Background: a clamp's hand lever moves the piston rod through two flat links, one on each side of the rod's clevis. This pin joins them to it.
- Clevis: 5 mm hole, 7 mm through, centred on the middle plane.
- Links: 4 mm eyes, 2.5 mm thick, with inner faces 3.7 mm from the middle plane. They turn on the pin.
- Crank plates move past the links from 6.4 mm outward, and keep the links in place.
- Load: 1.7 kN, shared by both links, in either direction.
- The parts are stacked from one side, with no room for a tool beside the clevis.
- Yearly need: 600.

Two links share 1.7 kN, and each pulls 1.35 mm outside the nearest thick section. On a 3.96 mm journal that is 850 × 1.35/6.1 = 190 MPa of bending, reversed whenever the lever is. Soft steel would also wear in the eyes. I use 42CrMo4, turned from both ends, hardened and ground.

The pin has to stay put without a ring or a press fit. Its body is 4.97 mm thick and 7.2 mm long, so it slides through the clevis and stands out by 0.1 mm on each side. The step down to the journals makes a shoulder. The links' eyes are too small to pass over it, so the links trap the pin, with 0.1 mm of play at each end.

The journals end flush with the links' outer faces, 12.4 mm over all, and stay 0.2 mm clear of the crank plates. Chamfers of 0.3 mm help the upper link on.

The model, in CadQuery:

```python
"""Link pin."""

import cadquery as cq

RUN = 0.04  # comes off a shaft that runs
SLIP = 0.03  # comes off a pin that slides into a hole of standard size
LEAD = 0.3  # lead-in of pins, bushes and seats
LINK_PIN_D = 4
LINK_PIN_BODY = (5, 7.2)
LEVER_LINK_T = 2.5
LEVER_LINK_Z = 3.7

body = cq.Workplane("XY").cylinder(LINK_PIN_BODY[1], (LINK_PIN_BODY[0] - SLIP) / 2)

pin = (
    cq.Workplane("XY")
    .cylinder(2 * (LEVER_LINK_Z + LEVER_LINK_T), (LINK_PIN_D - RUN) / 2)
    .faces("<Z or >Z")
    .edges()
    .chamfer(LEAD)
    .union(body)
)

result = pin
```
